A servo turns a drone's elevator directly, and this part joins the two. Measure in mm from the shoulder of the servo's shaft, along its axis.

1. The shaft is a 6 mm hexagon, 2.9 long, tapped M3 in its end. An M3 button-head screw with a 7 mm washer holds the part; a cap head would foul the collar (3).
2. A fixed bush with a 10.1 bore runs from 0.8 to 5.8; it must take the side loads.
3. The elevator's end face rests at 9. The elevator turns 25 degrees either way and can slide 0.3 outward. From its face a collar projects 3.4 on the axis, 7.47 mm across on a land from 1.8 to 2.8 out and slimmer elsewhere, and a 3 mm dowel projects 3, 17 aft of the axis.
4. The elevator's outline has a 6.5 nose radius round the axis and tapers aft.
5. The tail bends in flight, so the elevator tilts by up to 1 degree against the shaft.
6. Torque peaks at 4 N m; play should be barely felt.
7. Salt air. 60 a year.

Torque must pass with hardly any play, but tilt must not bend the servo's shaft. I separate the two jobs.

On the servo's side everything is tight. A broached hexagon of 5.98 mm presses lightly onto the 6 mm shaft, and the screw clamps a 3 mm hub on the shoulder. A 10.06 mm journal, 6 mm long, runs in the bush with 0.02 mm of play all round. The servo's own bearings carry side load until the shaft has moved that far; only then does the bush take over, and so short a steel shaft hardly bends. A plain 10 mm journal would leave 0.05 mm. Even 0.02 mm works only if the servo's shaft has more play than this in its own bearings, which is still to be measured; if it has less, the bush does not take the side loads as it must.

On the elevator's side the joint can rock. The dowel's hole is 3.03 mm for only 1 mm of depth and then opens to 3.4. Over that land 0.03 mm of play allows about 1.7 degrees. The collar has a 7.5 mm bore, and its own 1 mm land rocks as far. The two fits together let the elevator turn by 0.06 / 17 rad, or 0.2 degrees, which is barely felt. The faces touch at rest, so as the tail bends up or down, 1 degree of tilt also pushes the elevator outward: by 0.11 mm when it is level, and by 0.28 mm at 25 degrees, when the plate's rear edge stands 16.3 mm off the axis. Its 0.3 mm of end play just allows that. At 17 mm the dowel carries 4,000 / 17 = 235 N, or 78 MPa on its land.

The thinnest journal wall is 1.28 mm round the collar's bore and sees 29 MPa in torsion. 7075 takes both easily. A 3 mm plate follows the elevator's outline to 31 mm aft. I mill it from a block in two set-ups, one for each face.

Bare 7075 pits in salt air, soonest against the steel shaft. So the part gets a sealed anodised coat of 10 microns, with the sizes above holding after coating, and goes together with grease in the hexagon and on collar and dowel.

The part in CadQuery (millimetres):

```python
"""Elevator root. Screwed against the shoulder of the servo's shaft. Its journal runs in the fixed bush.

z = 0 is the middle of the plate, 7.5 from that shoulder; z points to the elevator and x aft. All sizes hold after anodising.
"""

import math
import cadquery as cq

SURFACE_CHORD = 53
SURFACE_NOSE = 6.5
JOURNAL = (10.06, 6)  # diameter, for 0.02 of play all round in the bush; length
ROOT_SEAT, ROOT_BORE, ROOT_LEAD = 7.2, (7.5, 4.5), 0.3  # the washer's seat; bore for the elevator's collar and its depth; lead-in
ROCK_LAND = 1
ROCK_PLAY = 0.03
LEVER_T = 3
HORN_PIN = 17
SPLINE = 6
CLEAR = {3: 3.4, 4: 4.5, 5: 5.5, 6: 6.6, 8: 9, 12: 12.5}

ROOT_FIT = SPLINE - 0.02
ROOT_MOUTH = SPLINE + 1


def elevator_root_face():
    """The section's wedge behind its round nose, cut off behind the horn's pin."""
    lean = math.asin((SURFACE_NOSE - 1.4) / SURFACE_CHORD)
    x, y = SURFACE_NOSE * math.sin(lean), SURFACE_NOSE * math.cos(lean)
    end = HORN_PIN + 14
    half = (SURFACE_NOSE - end * math.sin(lean)) / math.cos(lean)
    return (
        cq.Workplane("XY")
        .moveTo(x, y)
        .lineTo(end, half)
        .lineTo(end, -half)
        .lineTo(x, -y)
        .threePointArc((-SURFACE_NOSE, 0), (x, y))
        .close()
    )


top = LEVER_T / 2
above = cq.Workplane("XY", origin=(0, 0, top))
below = cq.Workplane("XY", origin=(0, 0, -top))

root = elevator_root_face().extrude(top, both=True)
root = root.union(below.circle(JOURNAL[0] / 2).extrude(-JOURNAL[1]))

# The washer's seat, which leaves a 3 mm hub; the bores for collar and dowel; the relief behind the dowel's land.
root = (
    root
    .copyWorkplane(above).polygon(6, ROOT_FIT / math.cos(math.radians(30))).cutThruAll()
    .copyWorkplane(above).circle(ROOT_SEAT / 2).cutBlind(-JOURNAL[1])
    .copyWorkplane(above).circle(ROOT_BORE[0] / 2).cutBlind(-ROOT_BORE[1])
    .copyWorkplane(above).moveTo(HORN_PIN, 0).circle((3 + ROCK_PLAY) / 2).cutBlind(-LEVER_T)
    .copyWorkplane(below).moveTo(HORN_PIN, 0).circle(CLEAR[3] / 2).cutBlind(LEVER_T - ROCK_LAND)
)

mouth = cq.Solid.makeCone(ROOT_MOUTH / 2, 0, ROOT_MOUTH / 2, pnt=cq.Vector(0, 0, -top - JOURNAL[1]))
root = root.cut(cq.Workplane(obj=mouth))

root = root.faces(">Z").edges(cq.NearestToPointSelector((0, 0, top))).chamfer(ROOT_LEAD)

result = root
```
